A short shaft takes the tool drive across the robot's tilting wrist, from a belt pulley to a mitre gear. Please lay it out along its axis, measured from the tool axis:

- mitre gear, bore 8, from 22.1 to 32.7, then a 0.3 shim
- ball bearings 8 × 16 × 5, from 33 to 38 and 47 to 52; their outer rings slide in the housing up to its shoulders at 38 and 47, and the inner rings' shoulder is 10.6 across
- lip seal for 8 mm, from 39 to 43, with grease on the gear's side
- pulley, bore 8, from 55.5 to 64.5

Gear and pulley both have keyways for 3 mm keys, and an M3 set screw that bears on the key. There is a wall at 19 and a cover at 66. The shaft turns at up to 4,350 rpm and carries 0.92 N m at peak, with 84 N of belt pull. It must not wander towards the gear mesh. 500 a year.

Stress is no issue: the belt's 84 N, 10.5 mm outside the bearing, bends an 8 mm shaft to about 18 MPa. Wear under the seal lip and true seats decide. I turn it from 42CrMo4, harden the seal's track by induction, and grind it together with the seats.

The shaft runs from 19.5 to 65, just inside wall and cover. Only the two bearing seats are 8.005 mm; everything else on the 8 mm size is 7.99, so a bearing is tight only over those two 5 mm lengths. The outer one comes from the gear end and is pressed across the inner seat on its way.

One collar, 10.4 mm across, lies between outer bearing and pulley and gives both their stop. It stays under the inner ring's 10.6. Through the outer bearing and the housing's shoulder at 47, it also keeps the shaft from wandering towards the mesh. At the other end is a circlip groove, 7.6 mm across and ending at 22.1. It is 0.9 wide for a 0.8 ring, so the ring alone would let the gear move 0.1 mm towards the mesh. Push the gear against shim and inner bearing before you tighten its set screw: the screw keeps the mesh where it was set, and the ring is there in case it slips.

Two round-ended keyseats, 3 wide and 8 long, sit under gear and pulley, both on the same side so one clamping mills them.

The part in build123d (millimetres):

```python
"""Mitre shaft."""

import math
from collections import namedtuple
from build123d import *

Holes = namedtuple("Holes", "at spots d mouth end kind sink", defaults=[None])  # sink: a counterbore's diameter and depth
Pocket = namedtuple("Pocket", "at outline mouth floor")  # a milled face, recess or window
Bore = namedtuple("Bore", "at centre d mouth floor lead", defaults=[0.6])  # a finished seat and its lead-in chamfer
Thread = namedtuple("Thread", "pitch core clearance head counterbore key")
METRIC = {3: Thread(0.5, 2.5, 3.4, 5.5, 6, 2.5), 4: Thread(0.7, 3.3, 4.5, 7, 8, 3), 5: Thread(0.8, 4.2, 5.5, 8.5, 10, 4),
          6: Thread(1, 5, 6.6, 10, 11, 5), 8: Thread(1.25, 6.8, 9, 13, 14.5, 6), 10: Thread(1.5, 8.5, 11, 16, 17.5, 8)}


def at_x(x):
    """The plane at x; its points are (y, z)."""
    return Plane.YZ.offset(x)


def polar(r, angle, about=(0, 0)):
    return about[0] + r * math.cos(math.radians(angle)), about[1] + r * math.sin(math.radians(angle))


def both(half, middle=0):
    return middle - half, middle + half


def oblong(u0, u1, v0, v1, r):
    return list(dict.fromkeys([(u1 - r, v0 + r, r), (u1 - r, v1 - r, r), (u0 + r, v1 - r, r), (u0 + r, v0 + r, r)]))


def steps(start, *lands):
    """Points (diameter, z) of a stepped round: each land is (diameter, the z at which it ends)."""
    return [p for (d, z), z0 in zip(lands, [start, *(z for _, z in lands)]) for p in ((d, z0), (d, z))]


def profile(outside, inside=None, edge=0.4):
    """Half section (r, z) of a turned piece: up the outside, down the inside, with its square outer edges chamfered."""
    inside = inside or [(0, outside[0][1]), (0, outside[-1][1])]
    loop, out = [Vector(d / 2, z) for d, z in outside + inside[::-1]], []
    for a, b, c in zip(loop[-1:] + loop, loop, loop[1:] + loop):
        come, go = (b - a).normalized(), (c - b).normalized()
        sharp = b.X > 0 and come.cross(go).Z > 0.99 and min((b - a).length, (c - b).length) > 2.2 * edge > 0
        out += [b - come * edge, b + go * edge] if sharp else [b]
    return [(round(p.X, 3), round(p.Y, 3)) for p in out]


TIGHT = 0.005
KEY_HEIGHT = {3: 1.2, 6: 2.5}
KEY_LENGTH = {3: 8, 6: 22}
SMALL_KEY = 3
PULLEY_H = 9
PULLEY_Y = 55.5
TRUNNION_IN = 33
TRUNNION_OUT = 52
MITRE_SCREW_Z = 29
MITRE_FRONT = 22.1
MITRE_SHAFT_D, CIRCLIP_D, CIRCLIP_T, MITRE_KEYS = 7.99, 7.6, 0.8, (MITRE_SCREW_Z - 1, PULLEY_Y + PULLEY_H / 2)  # DIN 471 for an 8 shaft
CIRCLIP_GROOVE = CIRCLIP_D, MITRE_FRONT - CIRCLIP_T - 0.1, MITRE_FRONT
MITRE_SEATS = (MITRE_SHAFT_D, TRUNNION_IN), (8 + TIGHT, TRUNNION_IN + 5), (MITRE_SHAFT_D, TRUNNION_OUT - 5), (8 + TIGHT, TRUNNION_OUT)  # gear, bearing, seal, bearing
MITRE_SHAFT = profile(steps(19.5, (MITRE_SHAFT_D, CIRCLIP_GROOVE[1]), (CIRCLIP_D, MITRE_FRONT), *MITRE_SEATS, (10.4, PULLEY_Y), (MITRE_SHAFT_D, PULLEY_Y + PULLEY_H + 0.5)), edge=0.3)
MITRE_SHAFT_CUTS = {f"{name} keyseat": Pocket(at_x, oblong(*both(SMALL_KEY / 2), *both(KEY_LENGTH[SMALL_KEY] / 2, z), SMALL_KEY / 2), 4, 4 + KEY_HEIGHT[SMALL_KEY] - SMALL_KEY)
                    for name, z in zip(("gear", "pulley"), MITRE_KEYS)}


def wrap(outline, grow=0.0):
    """The arcs (centre, radius, from, to in degrees) of an outline grown by so much; straight tangents join them."""
    circles = [(u, v, r + grow) for u, v, r in outline]
    if len(circles) == 1:
        return [(circles[0][:2], circles[0][2], a, a + 180) for a in (0, 180)]
    leaves = [math.degrees(math.atan2(b[1] - a[1], b[0] - a[0]) - math.acos((a[2] - b[2]) / math.dist(a[:2], b[:2]))) for a, b in zip(circles, circles[1:] + circles)]
    return [((u, v), r, a, a + ((b - a) % 360 if r > 0 else -((a - b) % 360))) for (u, v, r), a, b in zip(circles, leaves[-1:] + leaves, leaves)]


def sketch(plane, outline, grow=0.0):
    with BuildSketch(plane) as s:
        if len(outline) == 1:
            with Locations(outline[0][:2]):
                Circle(outline[0][2] + grow)
        else:
            arcs = [[polar(r, t, centre) for t in (a, (a + b) / 2, b)] for centre, r, a, b in wrap(outline, grow)]
            with BuildLine():
                for arc, following in zip(arcs, arcs[1:] + arcs):
                    ThreePointArc(*arc)
                    Line(arc[2], following[0])
            make_face()
    return s.sketch


def prism(at, outline, start, end, grow=0.0):
    way = at(end).origin - at(start).origin
    with BuildPart() as p:
        extrude(sketch(at(start), outline, grow), way.length, dir=way.normalized())
    return p.part


def turned(points, plane=Plane.XZ, axis=Axis.Z, blends=()):
    """A half section revolved; blends (index of a point, radius) round its corners."""
    with BuildPart() as p:
        with BuildSketch(plane) as s:
            with BuildLine():
                Polyline(*points, close=True)
            make_face()
            for k, r in blends:
                fillet(s.vertices().sort_by_distance((*points[k], 0))[0], r)
        revolve(axis=axis)
    return p.part


def drill_depth(holes):
    """How deep the drill's full diameter goes: a blind thread has three pitches under it, a reamed hole 1 mm."""
    return abs(holes.end - holes.mouth) + (3 * METRIC[holes.d].pitch if holes.kind == "tapped" else 1 if holes.kind == "reamed" else 0)


def drill_size(holes):
    return METRIC[holes.d].core if "tapped" in holes.kind else round(holes.d - (0.2 if holes.d < 13 else 0.5), 1) if "reamed" in holes.kind else holes.d


def mouths(at, spots, mouth, end):
    """A place at each spot, with z pointing out of the work."""
    out = (at(mouth).origin - at(end).origin).normalized()
    return [Location(Plane(at(mouth).from_local_coords(tuple(s)), x_dir=at(mouth).x_dir, z_dir=out)) for s in spots]


def cutters(cut):
    """What a pocket, a bore or a set of holes takes away."""
    if isinstance(cut, Pocket):
        return [prism(cut.at, cut.outline, cut.floor, cut.mouth + math.copysign(0.5, cut.mouth - cut.floor))]
    if isinstance(cut, Bore):
        r, depth = cut.d / 2, abs(cut.mouth - cut.floor)
        tool = turned([(0, 0.5), (r + cut.lead + 0.5, 0.5), (r, -cut.lead), (r, -depth), (0, -depth)])
        return [mouths(cut.at, [cut.centre], cut.mouth, cut.floor)[0] * tool]
    r, depth, core = cut.d / 2, abs(cut.mouth - cut.end), drill_size(cut) / 2
    top = [(0, 0.5), (cut.sink[0] / 2, 0.5), (cut.sink[0] / 2, -cut.sink[1]), (r, -cut.sink[1])] if cut.sink else [(0, 0.5), (r, 0.5)]
    if cut.kind in ("tapped", "reamed"):
        bottom = [(r, -depth), (core, -depth), (core, -drill_depth(cut)), (0, -drill_depth(cut) - core * math.tan(math.radians(20)))]
    else:
        bottom = [(x, -depth - 0.5 * (cut.kind != "flat")) for x in (r, 0)]
    tool = turned(top + bottom)
    return [place * tool for place in mouths(cut.at, cut.spots, cut.mouth, cut.end)]


blank = turned(MITRE_SHAFT)
cuts = MITRE_SHAFT_CUTS

with BuildPart() as p:
    add(blank, clean=False)
    for kinds in (Pocket, (Bore, Holes)):
        if tools := [tool for cut in cuts.values() if isinstance(cut, kinds) for tool in cutters(cut)]:
            add(tools, mode=Mode.SUBTRACT, clean=False)

result = p.part
```
